- Seals the contacts between a rover's removable battery and its dock, and holds the floating plug in the middle when no battery is there.
- Datum: the plug's axis at the dock's face.
- Dock: a pocket of 42 x 28 mm, corners 4 mm, 1.4 mm deep. In its floor the plug floats 0.8 mm each way.
- Plug: 30 x 16 mm, its end level with the dock's face.
- Battery: slides in square to the face and stops flat against it. It should be pushed back lightly, to take the play out of its latch, which lets it back off 0.2 mm from the face.
- Rain and road spray; taken apart daily.
- 100 a year.

The part has to seal, centre and push back, and all three ask for something soft. I use closed-cell sponge, since open foam would soak up the rain, and cut it by laser from self-adhesive sheet so that it stays in the dock when the battery leaves.

Its thickness is the real choice. At 2 mm it stands 0.6 mm proud of the pocket, and the closing battery presses it to 1.4 mm, a squeeze of 30%. Let go, the battery backs off 0.2 mm onto its latch, and the sponge rests at 1.6 mm, a squeeze of 20%. That still seals against rain and spray, and gives the light push against the latch. The hard faces only stop the battery on its way in; the latch sets its place.

The window is exactly the plug's 30 x 16 mm. It keeps the plug centred but gives way when the contacts find each other. That leaves a ring 6 mm wide on all sides.

CAD program (CadQuery, mm):

```python
"""Dock gasket. Closed-cell sponge, squeezed by 30% as the battery closes and by 20% at rest. It centres the plug, and keeps the battery against its latch.

Drawn free, about its own middle: z = 0 lies 0.4 mm inside the dock's face, and z points into the dock."""

import cadquery as cq

DOCK_SEAL = (42, 28, 2)
PLUG_SIZE = (30, 16)

length, width, thick = DOCK_SEAL
gasket = (
    cq.Workplane("XY")
    .box(length, width, thick)
    .edges("|Z")
    .fillet(4)
    .cut(cq.Workplane("XY").box(*PLUG_SIZE, 2 * thick))
)

result = gasket
```
